Please design the gripping end of a pick-and-place tool for circuit boards: lip outline 8 x 30 mm, 0.35 kg in a level lift at -60 kPa, supply down to -80 kPa. The work's face is z = 0.

It fits on a metal frame, centred, with the long side of each oval along the lip:
- foot 10.5 x 5.5 mm, z = 4.5 to 5.9, its lower 1 mm tapered in at 30 degrees a side;
- neck 9 x 4.5 mm, up to z = 8.5;
- flange 10 mm across with flats 5.5 mm apart, up to z = 9.2, where a 9 mm collar begins.

Air and a 3 mm hexagon key pass along the axis. Users change this part by hand, and it must stay on at 20 N and seal on the frame. Work may lie 5 degrees askew across the lip; thin boards must not be sucked in. Neighbours limit the width to 10 mm. Expect oil mist. 5,000 a year, plus spares.

Oil points to nitrile. One plain skirt is enough, since 5 degrees across 8 mm asks only 0.7 mm of travel. Its wall is 0.75 mm, which our press can fill, and it thins to a 0.25 mm rim that follows the work.

The waist is 4.7 mm wide and solid above a roof at z = 1.5, so the long sides have no tall hollow wall to fold in. Eight cleats, 0.5 mm high, stop thin boards after 1 mm and leave air ways beside them. The port is 3.4 mm.

The body, 7 x 29.5 mm, carries load from the short foot to the ends. Its groove is 0.2 mm a side smaller than the foot, for grip and seal. The throat is equally tight on the neck's width but 9.1 mm long, so the neck does not bow the lip. A chamfer leads the foot in, and 0.4 mm below it gives room to snap.

It is compression moulded. The waist needs a split middle plate; the groove strips off its core warm.

The model, in build123d:

```python
"""Suction cup. Lip, waist and body in one moulding, with a pocket whose throat snaps in behind the frame's foot all round."""

from math import atan, cos, radians, tan
from build123d import *

LIP_WIDTH = 8
LIP_LENGTH = 30
LIP_RIM = 0.25
LIP_HEIGHT = 2.1
LIP_LAND = 0.25  # the flat that meets the work
LIP_BEVEL_WIDTH = 1.05  # the lip thins to its rim over this width
LIP_BEVEL_HEIGHT = 0.3
WAIST_WIDTH = 4.7
WAIST_TOP = 3
WAIST_BLEND = 0.4
BODY_WIDTH = 7
BODY_LENGTH = 29.5
BODY_BOTTOM = 3.3
BODY_ROUND = 0.4
CUP_HEIGHT = 9
SKIRT_WALL = 0.75
SKIRT_LEAN = atan((LIP_WIDTH - WAIST_WIDTH) / 2 / (LIP_HEIGHT - LIP_RIM))
ROOF_HEIGHT = 1.5  # the waist above it is solid, and keeps the long lips from folding in under vacuum
ROOF_WIDTH = LIP_WIDTH - 2 * ((ROOF_HEIGHT - LIP_RIM) * tan(SKIRT_LEAN) + SKIRT_WALL / cos(SKIRT_LEAN))
ROOF_ROUND = 0.5
PORT_D = 3.4  # passes the air and the corners of the hexagon key
CLEATS = 4  # on each side of the port
CLEAT_FIRST = 3.5
CLEAT_PITCH = 2.5
CLEAT_LENGTH = 1.8
CLEAT_WIDTH = 1.4
CLEAT_HEIGHT = 0.5  # leaves the lip 1 of travel
CLEAT_DRAFT = 5
GRIP = 0.2  # the pocket is so much a side smaller than the foot and the neck's width: it is stretched round the foot, and seals there
SEAM = 0.1  # the gap round the ends of the flange
THROAT_CHAMFER = 0.3  # leads the foot in
OVERTRAVEL = 0.4  # room under the foot, so that it can be pushed past the throat and snaps in
FLANGE_D = 10
FLANGE_HEIGHT = 0.7
FLANGE_PROUD = 0.2
FLATS = 5.5
NECK_HEIGHT = 2.6
BARB = 0.5  # the foot stands out so far beside the neck
FOOT_LENGTH = 10.5
FOOT_LAND = 0.4
FOOT_LEAD_HEIGHT = 1
FOOT_LEAD_ANGLE = 30
NECK_WIDTH = FLATS - 2 * BARB
FOOT_LEAD = FOOT_LEAD_HEIGHT * tan(radians(FOOT_LEAD_ANGLE))
FOOT_HEIGHT = FOOT_LAND + FOOT_LEAD_HEIGHT
FOOT_TOP = -FLANGE_HEIGHT - NECK_HEIGHT
FOOT_BOTTOM = FOOT_TOP - FOOT_HEIGHT
FRAME_Z = CUP_HEIGHT + FLANGE_PROUD
POCKET_FLOOR = FRAME_Z + FOOT_BOTTOM - OVERTRAVEL
UPWARD = (Align.CENTER, Align.CENTER, Align.MIN)


def oval(half_section, straight):
    """The solid that a half section in the YZ plane gives along two straight sides and two round ends."""
    with BuildPart() as solid:
        extrude(half_section, amount=straight / 2, both=True)
        revolve(half_section.moved(Pos(straight / 2)), Axis((straight / 2, 0, 0), (0, 0, -1)), 180)
        add(solid.part.rotate(Axis.Z, 180))
    return solid.part


with BuildSketch(Plane.YZ) as skirt:
    Polygon((0, ROOF_HEIGHT), (ROOF_WIDTH / 2, ROOF_HEIGHT), (LIP_WIDTH / 2 - LIP_BEVEL_WIDTH, LIP_BEVEL_HEIGHT),
            (LIP_WIDTH / 2 - LIP_LAND, 0), (LIP_WIDTH / 2, 0), (LIP_WIDTH / 2, LIP_RIM),
            (WAIST_WIDTH / 2, LIP_HEIGHT), (WAIST_WIDTH / 2, WAIST_TOP), (0, WAIST_TOP), align=None)
    fillet(skirt.vertices().sort_by_distance((ROOF_WIDTH / 2, ROOF_HEIGHT))[0], ROOF_ROUND)
    fillet(skirt.vertices().sort_by_distance((WAIST_WIDTH / 2, LIP_HEIGHT))[0], WAIST_BLEND)
with BuildSketch(Plane.YZ) as body:
    Polygon((0, WAIST_TOP), (WAIST_WIDTH / 2, WAIST_TOP), (BODY_WIDTH / 2, BODY_BOTTOM),
            (BODY_WIDTH / 2, CUP_HEIGHT), (0, CUP_HEIGHT), align=None)
    fillet(body.vertices().sort_by_distance((BODY_WIDTH / 2, BODY_BOTTOM))[0], BODY_ROUND)
throat, groove = NECK_WIDTH / 2 - GRIP, FLATS / 2 - GRIP
throat_top, throat_bottom = FRAME_Z - FLANGE_HEIGHT, FRAME_Z + FOOT_TOP
with BuildSketch(Plane.YZ) as pocket:
    Polygon((0, POCKET_FLOOR), (groove - FOOT_LEAD, POCKET_FLOOR), (groove, POCKET_FLOOR + FOOT_LEAD_HEIGHT),
            (groove, throat_bottom), (throat, throat_bottom), (throat, throat_top - THROAT_CHAMFER),
            (throat + THROAT_CHAMFER, throat_top), (0, throat_top), align=None)
with BuildPart() as cup:
    add(oval(skirt.sketch, LIP_LENGTH - LIP_WIDTH))
    add(oval(body.sketch, BODY_LENGTH - BODY_WIDTH))
    # Cleats: the down stop, with an air way on both sides
    with BuildSketch(Plane.XY.offset(ROOF_HEIGHT)):
        with Locations([(side * (CLEAT_FIRST + k * CLEAT_PITCH), 0) for side in (-1, 1) for k in range(CLEATS)]):
            SlotOverall(CLEAT_LENGTH, CLEAT_WIDTH, rotation=90)
    extrude(amount=-CLEAT_HEIGHT, taper=CLEAT_DRAFT)
    # Recess for the frame's flange
    with BuildSketch(Plane.XY.offset(FRAME_Z)):
        Circle(FLANGE_D / 2 + SEAM)
        Rectangle(BODY_LENGTH, 2 * groove, mode=Mode.INTERSECT)
    extrude(amount=-FLANGE_HEIGHT, mode=Mode.SUBTRACT)
    # Throat for the neck, and groove for the foot
    add(oval(pocket.sketch, FOOT_LENGTH - FLATS), mode=Mode.SUBTRACT)
    # Air port
    Cylinder(PORT_D / 2, POCKET_FLOOR, align=UPWARD, mode=Mode.SUBTRACT)

result = cup.part
```
